- Holds one end of a springy plastic bumper strip against the moving leaf of a hinge, on the front corner of a vehicle.
- The strip is polycarbonate, 4 thick and 225 high.
- Datum: the middle one of three M6 screws, which stand in a vertical line at 0 and ±80 and thread into the leaf.
- The strip's end lies 30 from that line on the hinge side. On the other side the strip stays flat for 35, then curves.
- The leaf is 68 wide and 225 high.
- A push on the bumper's corner is about 70 N; the leaf swings 60° either way.
- Exposed to knocks indoors. Two per vehicle makes 80 a year.

Screw heads alone would press on small rings of plastic, which creeps and cracks there. The plate spreads the clamping around each screw, and backs the strip over its full 225 mm height and 60 mm of its length. That reaches the strip's end on one side and stops 5 mm before the curve on the other, so the edge never digs into a bend.

At 3 mm, S235 spreads each screw's pressure to about 20 mm around it, not across the 80 mm to the next screw. That still brings the peak on the plastic down to roughly a quarter of that under a bare head. Between the screws the plate only backs the strip, and a 70 N push midway bends it by 70 × 80³ / (48 × 210,000 × 135) = 0.03 mm. It is cut flat by laser with three 6.6 mm holes. The corners are rounded to 4 mm, since they stand where people pass, and the plate is powder coated.

The part in CadQuery (millimetres):

```python
"""Clamp plate. Origin at the middle screw, on the face against the strip; y is up, z points away from the strip."""

import cadquery as cq

BUMPER_H = 225
HINGE_SCREW_Z = (-80, 0, 80)
CLAMP_W = 60
CLAMP_T = 3
CLEAR = {3: 3.4, 4: 4.5, 5: 5.5, 6: 6.6, 8: 9, 10: 11, 12: 13.5}

holes = (
    cq.Workplane("XY")
    .pushPoints([(0, z) for z in HINGE_SCREW_Z])
    .circle(CLEAR[6] / 2)
    .extrude(CLAMP_T)
)

plate = (
    cq.Workplane("XY")
    .rect(CLAMP_W, BUMPER_H)
    .extrude(CLAMP_T)
    .edges("|Z")
    .fillet(4)
    .cut(holes)
)

result = plate
```
